- Lobed disc that turns a fast orbit into slow rotation, one lobe per orbit.
- Outside: forty fixed pins, 10 mm, on a 229 mm circle. The disc orbits by 2 mm.
- Three roller cages, 62 mm over the rollers, at 63 mm radius, 120 degrees apart, drive it.
- Three posts pass through midway between the cages: rounded triangles from 40 to 94 mm radius, 73 mm wide.
- A 48 mm shaft turns in the centre.
- Two discs run face to face, half an orbit apart, in 38.2 mm of axial room. One part number for both is wanted.
- Each carries 1,568 Nm rated and 7,840 Nm in an emergency stop, up to 89 kN on one cage. Contact pressure at the pins reaches about 1,700 MPa at the rated load.
- Grease lubricated; 20,000 a year.

Forty pins and one lobe per orbit mean 39 lobes. At 1,700 MPa the flanks need, like the roller bores, a hard skin on a tough core, so I take 16MnCr5, forged with its openings, milled, carburised and ground. Bores and flanks are ground in one holding, since any error between them becomes play.

At 19 mm, two discs fill the room with 0.2 mm left. The lobes stand a quarter pitch, 2.3 degrees, off the bores. Turned over, the same disc is half a pitch on, which is what the second one needs.

Each root has an 8 mm round relief, 0.8 mm deep, where the grinding wheel runs out. The windows clear the posts by 4 mm, twice the throw. The 54 mm centre hole leaves 1 mm round the shaft at full throw. The thinnest web is 5 mm, between that hole and a roller bore.

The model, in FreeCAD:

```python
"""Cycloid disc."""

import math
import FreeCAD as App
import Part
from FreeCAD import Vector

EDGE = 0.5
PINS = 40
PIN_PCD = 229
PIN_GROOVE_D = 10
LOBES = PINS - 1
THROW = 2
PIN_RADIUS_CORRECTION, PIN_CIRCLE_CORRECTION = -0.02, -0.03  # with the pins' play, 0.0025 on the working flanks
ROOT_D, ROOT_RELIEF = 8, 0.8  # the roots clear the pins also as quenched, and the grinding wheel runs out into them
DISC_T = 19
DISC_TIP_D = 222.4
DISC_HOLE_D = 54
LOBE_OFFSET = 90 / LOBES  # a quarter pitch: turned over, the same disc is half a pitch on
WINDOW_GAP = 4  # round a post, more than the throw
CRANKS = 3
CRANK_R = 63
POST_ANGLE = 180 / CRANKS
POST_OUTER_R, POST_CORNER_R, POST_CORNER_ANGLE = 94, 11, 18
POST_NOSE_AT, POST_NOSE_R = 53, 13
DISC_BORE_D = 62
CRANK_ANGLES = [360 / CRANKS * k for k in range(CRANKS)]
Z = Vector(0, 0, 1)


def polar(radius, angle):
    return Vector(radius * math.cos(math.radians(angle)), radius * math.sin(math.radians(angle)), 0)


CRANK_AT = [polar(CRANK_R, angle) for angle in CRANK_ANGLES]


def mouth(d, edge):
    """The chamfer of a hole that opens upward at z = 0."""
    return Part.makeCone(d / 2, d / 2 + edge, edge, Vector(0, 0, -edge))


def post_outline(grow=0):
    """A rounded triangle on +x: a post, or with `grow` the window round it."""
    corner_at = POST_OUTER_R - POST_CORNER_R
    corner, nose = polar(corner_at, POST_CORNER_ANGLE), Vector(POST_NOSE_AT, 0, 0)
    side = corner - nose
    normal = math.degrees(math.atan2(side.y, side.x) + math.acos((POST_NOSE_R - POST_CORNER_R) / side.Length))
    back = polar(POST_OUTER_R + grow, POST_CORNER_ANGLE)
    bend = corner + polar(POST_CORNER_R + grow, (POST_CORNER_ANGLE + normal) / 2)
    flank_out = corner + polar(POST_CORNER_R + grow, normal)
    flank_in = nose + polar(POST_NOSE_R + grow, normal)
    other = lambda p: Vector(p.x, -p.y, 0)
    curves = [
        Part.Arc(other(back), Vector(POST_OUTER_R + grow, 0, 0), back),
        Part.Arc(back, bend, flank_out),
        Part.LineSegment(flank_out, flank_in),
        Part.Arc(flank_in, Vector(POST_NOSE_AT - POST_NOSE_R - grow, 0, 0), other(flank_in)),
        Part.LineSegment(other(flank_in), other(flank_out)),
        Part.Arc(other(flank_out), other(bend), other(back)),
    ]
    return Part.Face(Part.Wire([curve.toShape() for curve in curves]))


def cycloid_point(t):
    """The disc's flank, t degrees from a root: a shortened epicycloid, offset by the pin's radius."""
    circle, pin = PIN_PCD / 2 + PIN_CIRCLE_CORRECTION, PIN_GROOVE_D / 2 + PIN_RADIUS_CORRECTION
    big, small = polar(circle, t), polar(THROW, PINS * t)
    return big - small - (big - small * PINS).normalize() * pin


def lobe_gap(count):
    """Points of the flank from one trimmed tip through a root on +x to the next."""
    low, high = 0, 180 / LOBES
    for _ in range(40):
        t = (low + high) / 2
        low, high = (t, high) if cycloid_point(t).Length < DISC_TIP_D / 2 else (low, t)
    steps = [2 * k / count - 1 for k in range(count + 1)]
    return [cycloid_point(t * s * (0.4 + 0.6 * s * s)) for s in steps]


def roots():
    """The centres of the reliefs between the lobes."""
    return [polar(cycloid_point(0).x - ROOT_RELIEF + ROOT_D / 2, LOBE_OFFSET + 360 / LOBES * k) for k in range(LOBES)]


def wheel_outline(points, count, start=0):
    """`count` repeats of a curve (a list of points), joined by arcs about the centre."""
    edges = []
    for k in range(count):
        turn = App.Rotation(Z, start + 360 / count * k)
        here = [turn.multVec(p) for p in points]
        following = App.Rotation(Z, start + 360 / count * (k + 1)).multVec(points[0])
        spline = Part.BSplineCurve()
        spline.interpolate(here)
        edges.append(spline.toShape())
        middle = (here[-1] + following).normalize() * following.Length
        edges.append(Part.Arc(here[-1], middle, following).toShape())
    return Part.Face(Part.Wire(edges))


# Three bearing bores between three windows for the posts
# Tips and flanks are ground after hardening, the flanks in the holding of the bores
bottom = Vector(0, 0, -DISC_T / 2)
through = Vector(0, 0, DISC_T)
disc = wheel_outline(lobe_gap(24), LOBES, LOBE_OFFSET).translated(bottom).extrude(through)

holes = [Part.makeCylinder(ROOT_D / 2, DISC_T, at + bottom) for at in roots()]
holes.append(Part.makeCylinder(DISC_HOLE_D / 2, DISC_T, bottom))
window = post_outline(WINDOW_GAP).translated(bottom).extrude(through)
holes += [window.rotated(Vector(0, 0, 0), Z, POST_ANGLE + angle) for angle in CRANK_ANGLES]
holes += [Part.makeCylinder(DISC_BORE_D / 2, DISC_T, at + bottom) for at in CRANK_AT]
disc = disc.cut(holes)

upper = mouth(DISC_BORE_D, EDGE)
lower = upper.rotated(Vector(0, 0, 0), Vector(1, 0, 0), 180)
mouths = [upper.translated(at - bottom) for at in CRANK_AT]
mouths += [lower.translated(at + bottom) for at in CRANK_AT]
disc = disc.cut(mouths).removeSplitter()

result = disc
Part.show(result)
```
